- Joins two cathode plates at one end of a sputter ion pump's electrode stack and carries the anode between them. Both ends use the same part, turned half round.
- Datum: middle of the anode's end face; x across, y outward, z towards the cathodes.
- Cathodes: titanium, inner faces at z = ±26 mm, 3.4 mm holes at x = ±32, y = 6.9.
- Two ceramic standoffs at x = ±20, z = 0: 4.8 mm spigots reach y = 15.7, or 15.9 with their spring washers flat. Round each, an 18 mm steel sputter shield is carried by this part, its base at y = 14.4.
- Anode at +7 kV: its open cells start at y = -1 and end at z = ±18. Keep 5.5 mm away and don't cover them.
- Room: x = ±40, y up to 17.9.
- Load: 0.32 kg anode, at worst all on one end, plus the washers' push.
- Ultra-high vacuum, 250 °C bake, 0.12 T field to be left undisturbed.
- 1,200 a year.

One U-shaped strip does both jobs: its flanges space the cathodes and its back holds the standoffs. 304L suits the vacuum and the bake, is non-magnetic and spot-welds to the shields. At 1,200 a year, laser cutting and bending need no special tool.

- **Width over the flanges, 52 mm:** sets the cathode spacing, so each cell end has its 8 mm gap.
- **Flanges, 14 mm, pointing at the anode:** pointing outward they would overrun the room. They stop 2.9 mm short of the cells, leaving the mouths open and about 7 mm to live metal.
- **Length, 78 mm:** stays 1 mm inside the room on each side.
- **Sheet, 1.5 mm:** the anode's weight bends the back by only 3.1 N × 49/4 / (68 × 1.5²/6) = 1.5 MPa, before the washers' push. The spigots end flush when the washers are flat.
- **Cathode holes, 3.4 mm:** M3 screws take nuts, as the sheet would hold only three threads. Steel outgrows titanium by about 0.12 mm over the 64 mm pitch, which the clearance absorbs. The holes start 3.8 mm beyond the bend.
- **Spigot holes, 5 mm:** 0.2 mm of play lets the standoffs slide.

The model, in OpenSCAD:

```openscad
// End bracket. The origin is the middle of the back's outer face, at y = 15.9 in the brief.
// Here y runs towards the anode, x is the brief's z, and z is the brief's x.

$fn = 96;

CLEAR_3 = 3.4;
CELL_D = 20;
CATHODE_GAP = 52;
STANDOFF_PITCH = 2 * CELL_D;
SPIGOT_HOLE = 5;
BRACKET_T = 1.5;
END_W = 78;
END_FLANGE = 14;
END_R = 2;
END_HOLE = 9;
END_PITCH = 64;

eps = 0.1;

// A filled U with its back on the x axis and its two lower corners rounded.
module trough(width, height, r) {
    hull() {
        for (x = [-1, 1])
            translate([x * (width / 2 - r), r])
                circle(r);
        translate([-width / 2, r])
            square([width, height - r]);
    }
}

// A strip bent to a U, its length centred on z = 0; radius is inside the bend.
module channel(width, flange, t, radius, length) {
    linear_extrude(length, center = true)
        difference() {
            trough(width, flange, radius + t);
            translate([0, t])
                trough(width - 2 * t, flange - t + eps, radius);
        }
}

module bracket() {
    difference() {
        channel(CATHODE_GAP, END_FLANGE, BRACKET_T, END_R, END_W);

        // spigot holes in the back
        for (z = [-1, 1] * STANDOFF_PITCH / 2)
            translate([0, BRACKET_T / 2, z])
                rotate([90, 0, 0])
                    cylinder(h = BRACKET_T + 2 * eps, d = SPIGOT_HOLE, center = true);

        // screw holes through both flanges
        for (z = [-1, 1] * END_PITCH / 2)
            translate([0, END_HOLE, z])
                rotate([0, 90, 0])
                    cylinder(h = CATHODE_GAP + 2 * eps, d = CLEAR_3, center = true);
    }
}

bracket();
```
